Bolted to the outside of a 6 mm shoulder bracket, this part carries the right arm's hinge in a wearable support, and the rubber stops round it. From the hinge axis, M4 screws come through the bracket at (40 up, 17 back), (13, 24.5), (11, 34.5) and (3 down, 28.5) mm, and the bracket has a notch of 22 mm radius about the axis. The arm's fork, 24 mm across, turns on an 8 mm pin with 7.1 mm between its lugs, centred 1.5 mm inside the bracket's outer face. A roller's 14 mm collar stands at (28 up, 26 back), and its 23 mm flange starts 5 mm above that face. A lever's crank sweeps a 16.5 mm radius about (24 up, 54 back). Two rubber pads, 5 mm thick, stop the lowered arm and the lever; their 8 mm roots lie at (12.9 down, 26.1 back) and (1 down, 37.3 back), and the buffer's 6.3 × 2 mm tab at (28 up, 13.2 back). The cover's M3 screw comes in at (8 up, 28 back). The hinge sees 25 N m sideways, and a buffer 28 mm above the axis up to 4 kN; 500 a year.

The fork's gap leaves 5 mm for a tongue after two 1 mm thrust washers. Its neck is about 18 mm wide, so 25 N m taken as plain bending is 25,000 / (18 × 5² / 6) = 330 MPa. Bent-plate alloys would yield, so I mill the part from 7075.

The tongue holds a pressed 8 × 10 × 5 bush. Its root fills the bracket's notch with 0.2 mm to spare and locates the plate, which then lies 6 mm thick on the bracket with four tapped holes. A round relief clears the fork's outer lug, and another clears the roller's flange.

The stops need no glue. Blind recesses in the underside take their rubber roots, and the bracket shuts them in. A horn reaches up behind the buffer to back it. An M3 thread takes a cover screw. All features open to one of two faces, so two clampings finish the part, and it is anodised.

The part in CadQuery (millimetres):

```python
"""Hinge plate right: the left one, mirrored at the end.

The left one is drawn with x down, y back and z outward; its hinge axis stands at (78, -11), and the bracket's outer face is z = 5.
In the mirrored result the axis stands at (78, 11), and back is -y.
"""

from math import acos, atan2, cos, sin, tan
import cadquery as cq

HINGE_AT = (78, -11)  # in the housing: down, back
FLEX = 13
FLEX_DOWN = -30
LEG_OUT = 5
NOTCH_R = 22
PLATE_SCREWS = [(38, 6), (65, 13.5), (67, 23.5), (81, 17.5)]
COVER_POST_AT = (70, 17)
TONGUE_R, TONGUE_IN, TONGUE_OUT, TANG_OUT, RELIEF_R, TONGUE_ROOT_R = 11.5, 1, 6, 11, 16.5, NOTCH_R - 0.2
TANG_HEEL, TANG_THROAT, HORN = (63, 28, 6), 7.5, [(35.5, 11, 4), (31, 0, 2)]  # clear of crank, rollers and fork; the horn backs the buffer
BUSH_D = 10
PAD_L = 10
PAD_W = 14
PAD_T = 5
PAD_AT = (20, 25)
PAD_SEAT_D = 7.6
PAD_SINK = 2.2
BUFFER_AT = 50
TAB_SEAT_D = 6
TAB_T = 2
BAND_Z = 17
ROLLERS_AT = [(23, 14), (50, 15)]
ROLLER_FLANGE_D = 23
ROLLER_W = 14
ROLLER_GAP = 0.5
COLLAR_D = 14
ROLLER_Z = BAND_Z - ROLLER_W / 2
LEVER_AT = (54, 43)
HANDLE_FRONT = -4.5
LINK_W = 18
FORK_ROOT = 11
LEAD_IN = 0.3


def outline(plane, corners):
    """An open path through corners (x, y, radius), rounded between its two ends."""
    points = [cq.Vector(x, y) for x, y, _ in corners]
    path = plane.moveTo(points[0].x, points[0].y)
    for k in range(1, len(points) - 1):
        at, radius = points[k], corners[k][2]
        if radius == 0:
            path = path.lineTo(at.x, at.y)
            continue
        back, on = points[k - 1] - at, points[k + 1] - at
        half = back.getAngle(on) / 2
        cut = radius / tan(half)
        back, on = back.normalized(), on.normalized()
        start, end = at + back * cut, at + on * cut
        crown = at + (back + on).normalized() * (cut * (1 - sin(half)) / cos(half))
        path = path.lineTo(start.x, start.y).threePointArc((crown.x, crown.y), (end.x, end.y))
    return path.lineTo(points[-1].x, points[-1].y)


def spot(place, x, y):
    return (place * cq.Location((x, y, 0))).toTuple()[0][:2]


def turn(angle):
    return cq.Location((0, 0, 0), (0, 0, 1), angle)


def level(z, at=(0, 0)):
    return cq.Workplane("XY", origin=(*at, z))


ARM_IN_SIDE = cq.Location((*HINGE_AT, 0)) * turn(-FLEX)
LOWER_STOP = ARM_IN_SIDE * turn(-FLEX_DOWN) * cq.Location((0, LINK_W / 2 + PAD_L, 0))
STOP_PADS = [
    LOWER_STOP * cq.Location((PAD_AT[0], 0, 0)) * turn(-90),
    cq.Location((LEVER_AT[0] + PAD_AT[1], LEVER_AT[1] + HANDLE_FRONT - PAD_L, 0)) * turn(90),
]
PAD_SEATS = [spot(pad, -PAD_SINK, 0) for pad in STOP_PADS]
TAB_SEAT = (BUFFER_AT, PAD_SINK)


def hinge_plate_outline(z):
    """The tongue, a face behind each stop pad, and the tang that lies on the bracket's leg, with a horn round the inner roller's pin."""
    def corner(pad, x, y, radius):
        return (*spot(pad, x, y), radius)

    (lower, lever), edge = STOP_PADS, PAD_W / 2 + 1.5
    throats = corner(lower, 0, TANG_THROAT - PAD_AT[0], 3.2), (HINGE_AT[0] - FORK_ROOT - 3, 0, 3.2)
    touches = []
    for (x, y, _), hand in zip(throats, (-1, 1)):
        to = cq.Vector(x - HINGE_AT[0], y - HINGE_AT[1])
        angle = atan2(to.y, to.x) + hand * acos(TONGUE_R / to.Length)
        touches.append((HINGE_AT[0] + TONGUE_R * cos(angle), HINGE_AT[1] + TONGUE_R * sin(angle)))
    corners = [
        (*touches[0], 0), throats[0], corner(lower, 0, edge, 1), corner(lower, -PAD_L, edge, 3), corner(lever, 0, -edge, 3),
        corner(lever, 0, edge, 3), TANG_HEEL, (*ROLLERS_AT[1], 0), *HORN, throats[1], (*touches[1], 0),
    ]
    return (
        outline(level(z), corners)
        .threePointArc((HINGE_AT[0], HINGE_AT[1] - TONGUE_R), touches[0])
        .close()
    )


def make_hinge_plate_left():
    # the tongue's root lies in the leg's notch
    root = (
        hinge_plate_outline(TONGUE_IN)
        .extrude(LEG_OUT - TONGUE_IN)
        .intersect(level(TONGUE_IN, HINGE_AT).circle(TONGUE_ROOT_R).extrude(LEG_OUT - TONGUE_IN))
    )
    plate = hinge_plate_outline(LEG_OUT).extrude(TANG_OUT - LEG_OUT).union(root)
    plate = plate.cut(level(0, ROLLERS_AT[1]).circle(COLLAR_D / 2 + ROLLER_GAP).extrude(2 * TANG_OUT))

    # room for the fork's lug, and for the roller's flange
    for at, r, floor in ((HINGE_AT, RELIEF_R, TONGUE_OUT), (ROLLERS_AT[1], ROLLER_FLANGE_D / 2 + ROLLER_GAP, ROLLER_Z - ROLLER_GAP)):
        plate = plate.cut(level(floor, at).circle(r).extrude(TANG_OUT))

    for side, z in (("XY", TONGUE_OUT), ("YX", TONGUE_IN)):
        plate = (
            plate.copyWorkplane(cq.Workplane(side, origin=(*HINGE_AT, z)))
            .cskHole(BUSH_D, BUSH_D + 2 * LEAD_IN, 90)
        )

    for points, d in ((PLATE_SCREWS, 4), ([COVER_POST_AT], 3)):  # M4 and M3
        plate = plate.copyWorkplane(level(TANG_OUT)).pushPoints(points).hole(d)

    for points, d, depth in ((PAD_SEATS, PAD_SEAT_D, PAD_T), ([TAB_SEAT], TAB_SEAT_D, TAB_T)):
        plate = plate.cut(level(LEG_OUT).pushPoints(points).circle(d / 2).extrude(depth))
    return plate


result = make_hinge_plate_left().mirror("XZ")
```
